- Surrounds the impeller of a pool robot's pump and leads the water up to the outlet.
- Datum: pump axis, on top of the motor box.
- Impeller: 58 mm across, from 25 to 42 mm up, 2,800 rpm.
- Fixing: four blind holes for 3.5 x 13 mm screws on a 100 mm circle, at 45° to the box's sides.
- In the way on the box: a 30 mm neck, 14 mm high, on the axis, and four bosses 9.6 mm across and 10.5 mm high on a 74 mm circle, at 0° and 90°.
- Outlet: a 67 mm hole in the shell above. The grille over it has a 60.6 mm bore and its underside at 63 mm. Air from under the shell must escape there.
- Flow: 250 L/min or more, drawn in from all sides.
- One per robot, 5,000 a year. Chlorinated water, 35 °C, out of the sun.

Water has to reach the impeller from all round, so the duct is a tube held up on legs. Its lower edge is 23 mm above the box. Less the four legs, that leaves an inlet of about 155 x 23 = 3,600 mm², more than the 2,830 mm² of the bore, so the inlet does not throttle the pump.

The bore is 60 mm across and leaves 1 to 1.2 mm round the vane tips: little leakage, yet room for moulding tolerance and shaft play. Its lower lip is flared to ease the water in.

The tube ends at 62.5 mm. The 0.5 mm gap under the grille lets the air out of the shell.

The legs stand at 45°, between the bosses. Each is a pair of ribs, running from halfway up the tube, where they are 1.7 mm thick, to a 3 mm foot, where they are 2.6 mm. The screw goes down between them, with room for the driver.

The duct sits in the shade and carries little load, so ABS serves. The space between the legs and the bore draw in one direction, so the mould needs no slides.

The part in CadQuery (millimetres):

```python
"""Pump duct. The impeller's shroud, on four legs; z = 0 lies on the box lid."""

import math
import cadquery as cq

WALL = 3
DRAFT = 1
LEAST_DRAFT = 0.6
CLEAR = {2.2: 2.5, 2.9: 3.3, 3.5: 4, 4: 4.5, 4.2: 4.7, 5: 5.5, 6: 6.6}
BORE_R = 30
DOME_Z = 172
DUCT_Z, DUCT_FOOT_R = (195, 234.5), 50  # the gap over its top lets the air out of the shell


def tan(degrees):
    return math.tan(math.radians(degrees))


def under_duct():
    """The room between the duct's legs."""
    height = DUCT_Z[0] - DOME_Z + 1
    side = 2 * (BORE_R + WALL + 0.6 + height * tan(1.5))
    room = cq.Workplane("XY", origin=(0, 0, -1)).rect(side, side).extrude(height, taper=1.5)
    return room.rotate((0, 0, 0), (0, 0, 1), 45)


low, top = [z - DOME_Z for z in DUCT_Z]
outer = BORE_R + WALL

leg = [(outer - 1, 0), (DUCT_FOOT_R + 3, 0), (DUCT_FOOT_R + 2.9, 3), (outer - 1, low + 20)]
blades = (
    cq.Workplane("XY")
    .pushPoints([(0, 5.2), (0, -5.2)])
    .rect(140, 2.6)
    .extrude(low + 21, taper=LEAST_DRAFT)
)
ribs = cq.Workplane("XZ").polyline(leg).close().extrude(10, both=True).intersect(blades)
foot = (
    cq.Workplane("XY", origin=(DUCT_FOOT_R - 0.5, 0, 0))
    .placeSketch(cq.Sketch().rect(12, 13.6).vertices().fillet(1.5))
    .extrude(3, taper=DRAFT)
)
one_leg = foot.union(ribs)

legs = one_leg.rotate((0, 0, 0), (0, 0, 1), 45)
for k in range(1, 4):
    legs = legs.union(one_leg.rotate((0, 0, 0), (0, 0, 1), 45 + 90 * k))

shroud = (
    cq.Workplane("XZ")
    .polyline([(BORE_R + 1.8, low), (outer + 0.3, low), (outer - 0.15, top), (BORE_R - 0.2, top), (BORE_R + 0.2, low + 3)])
    .close()
    .revolve(360, (0, 0, 0), (0, 1, 0))
)
screws = cq.Workplane("XY").polarArray(DUCT_FOOT_R, 45, 360, 4).circle(CLEAR[3.5] / 2).extrude(3)

result = legs.cut(under_duct()).union(shroud).cut(screws)
```
